Design the top bar of a hoop-shaped frame for a small field robot; 40 are needed a year. Measured from the front joint, the rear joint is at 187.7 mm. At each joint a corner piece of 9.5 mm square section reaches into the bar's length with a half-thickness tongue, 4.76 mm thick and 25.6 mm long, with M3 threads 6 and 20 mm from the joint. Two cross bars with M3 threads lie on top at 37.7 and 141.7 mm, and a hanging bar with an M3 thread in its end meets the underside at 126.7 mm. When someone lifts the robot by one side, the bar takes 42 N at mid-span. It works outdoors, in splashed muddy water.

The corners are 9.5 mm square, so I take stock bar of that section in 6061-T6, saw it to 187.7 mm and leave its faces alone. Each end loses half its thickness over 26 mm. That gives the 25.6 mm tongue 0.4 mm of end play, and the joint stays flush.

Two 3.2 mm holes cross each lap for the screws into the tongue. Upright holes of 3.4 mm serve the cross bars and the hanging bar. Three more, at 55.7, 94.7 and 156.7 mm, are spares. All are drilled in a jig.

At mid-span the bending moment is 42 × 187.7/4 = 1,970 N mm. Through an upright hole 6.1 mm of width remains, a section modulus of 93 mm³, so the stress is 21 MPa. The bar is anodised against the wet.

The part in build123d (millimetres):

```python
"""Top rail. z runs from the front joint to the rear one, and y is upright, so the fore_and_aft holes are the upright ones here."""

from functools import cache
from build123d import *

M3 = 3.4
CASE_W = 88
BAR = 9.525
CORNER_R = 31
LAP = 26
LAP_HOLES = (6, 20)
LAP_HOLE = 3.2
BLOCK_DEPTH = 17.462
FRONT_Y, REAR_Y = -CASE_W / 2 - BLOCK_DEPTH + BAR / 2, 193
RAIL_START = FRONT_Y + CORNER_R
RAIL_L, SPARE_HOLE_Y = REAR_Y - CORNER_R - RAIL_START, (30, 69, 131)
BOX_Y = 64
CROSS_Y = (BOX_Y - 52, BOX_Y + 52)
HANGER_Y = 101
LOW = (Align.CENTER, Align.CENTER, Align.MIN)


def bar(length, laps=(), across=(), fore_and_aft=()):
    """Square bar along z. Half laps lose the side toward -x; holes (z, d) go along x or y."""
    with BuildPart() as part:
        Box(BAR, BAR, length, align=LOW)
        across = list(across)
        for end, way in laps:
            with Locations((-BAR / 2, 0, end + way * LAP / 2)):
                Box(BAR, BAR, LAP, mode=Mode.SUBTRACT)
            across += [(end + way * s, LAP_HOLE) for s in LAP_HOLES]
        for holes, turn in ((across, (0, 90, 0)), (fore_and_aft, (90, 0, 0))):
            for z, d in holes:
                with Locations((0, 0, z)):
                    Cylinder(d / 2, BAR, rotation=turn, mode=Mode.SUBTRACT)
    return part.part


@cache
def make_top_rail():
    return bar(RAIL_L, [(0, 1), (RAIL_L, -1)], fore_and_aft=[(y - RAIL_START, M3) for y in (*CROSS_Y, HANGER_Y, *SPARE_HOLE_Y)])


result = make_top_rail()
```
